A robot stands on a welded steel frame with four splayed legs, and this part ties two neighbouring legs together near the floor. The legs are 140 mm square tubes. At 70 mm above the floor, where the part's axis lies, their facing sides are 793 mm apart, and they lean 8° toward each other going up. Their outer faces lean inward by the same 8°, and the part must not stand out beyond them. Foot plates under its ends reach 15 mm above the floor; the legs are welded to them all round beforehand, with 6 mm fillets. In a crash of the robot each end takes about 0.6 kN m of bending in the upright plane. It is used indoors; 800 are needed a year.

The ends must meet two leaning faces and carry bending into them, so a closed section welded to the legs suits. I take 120 × 80 × 6 mm box tube in S235, which welds without preheating and needs only a saw.

The 120 mm side lies across the leg's 140 mm face. That leaves room to set the tube 1.4 mm behind the leg's outer face. The tube is rolled 8° so that it leans with the legs. Its height of 80 mm comes from the leg's 6 mm fillet on the foot plates: the tube's lowest edge clears the plates by 8 mm and the fillet by 2 mm. A tube 90 mm high would stay only about 3 mm above the plates, and its end would ride on the fillet. Nor is 120 × 90 a usual stock size, while 120 × 80 × 6 is one.

Upright, the section has a modulus of 55 cm³. The 0.6 kN m gives 11 MPa, so the tube serves stiffness more than strength. The foot plates keep a torch from the lower seam, so each end is welded along its top and both sides only. The top and the inner side take 6 mm fillets. On the outer side the 1.4 mm leave no room for one, so the seam there fills the groove between the tube's end and the leg's rounded corner. With 3 mm of throat in that groove, the welds see about 50 MPa, which they bear easily.

Both ends are sawn at about 8°, the lower face being the longer one. Welding all but closes the tube, so an 8 mm hole in the middle of the underside lets hot air out.

CAD program (CadQuery, mm):

```python
"""Lower rail. It is drawn along Z about its own middle, which lies 70 mm above the floor; Y points up and X toward the inside of the frame, both rolled 8 degrees with the legs."""

import cadquery as cq

RISER_H = 620
RISER_TOP, RISER_FOOT, RISER_PLATE, FLOOR_PLATE = 930, 1090, 23, 15
LEG = 140
RAIL_W = 120
RAIL_H = 80  # clears the fillet between leg and foot plate by 2 mm
TUBE_WALL = 6
LOWER_RAIL_Z = 70

LEG_FOOT = cq.Vector((RISER_FOOT - LEG) / 2, (LEG - RISER_FOOT) / 2, FLOOR_PLATE)  # of the front right leg
LEG_HEAD = cq.Vector((RISER_TOP - LEG) / 2 - 2, (LEG - RISER_TOP) / 2 + 2, RISER_H - RISER_PLATE)
LEG_WAY = (LEG_HEAD - LEG_FOOT).normalized()
DIAGONAL = cq.Vector(1, 1, 0).normalized()
FLANK_WAY = (DIAGONAL - LEG_WAY.cross(DIAGONAL)).normalized()  # the diagonal, turned -45 degrees about the leg
LEG_FLANK = LEG_FOOT - FLANK_WAY * (LEG / 2)


def rail_frame(z):
    """The front rail at that height: it leans with the legs."""
    centre = LEG_FOOT + LEG_WAY * ((z - LEG_FOOT.z) / LEG_WAY.z)
    return cq.Plane(
        origin=(0, centre.y - (LEG - RAIL_W) / 2 + 2, z),
        xDir=(0, LEG_WAY.z, -LEG_WAY.y),
        normal=(1, 0, 0),
    )


w = RAIL_W
h = RAIL_H

# rectangular tube, longer than the finished rail
bore = (
    cq.Workplane("XY")
    .rect(w - 2 * TUBE_WALL, h - 2 * TUBE_WALL)
    .extrude(RISER_FOOT / 2, both=True)
    .edges("|Z")
    .fillet(2)
)
tube = (
    cq.Workplane("XY")
    .rect(w, h)
    .extrude(RISER_FOOT / 2, both=True)
    .edges("|Z")
    .fillet(TUBE_WALL + 2)
    .cut(bore)
)

# saw cuts along the flanks of the legs
frame = rail_frame(LOWER_RAIL_Z)
end = frame.toLocalCoords(LEG_FLANK)
end_way = frame.toLocalCoords(LEG_FLANK + FLANK_WAY) - end
waste = (
    cq.Workplane(cq.Plane(origin=end, normal=end_way))
    .rect(4 * w, 4 * w)
    .extrude(RISER_FOOT / 2)
)

# vent
vent = cq.Workplane("XZ", origin=(0, -h / 2, 0)).circle(8 / 2).extrude(-(TUBE_WALL + 2))

result = tube.cut(waste).cut(waste.mirror("XY")).cut(vent)
```
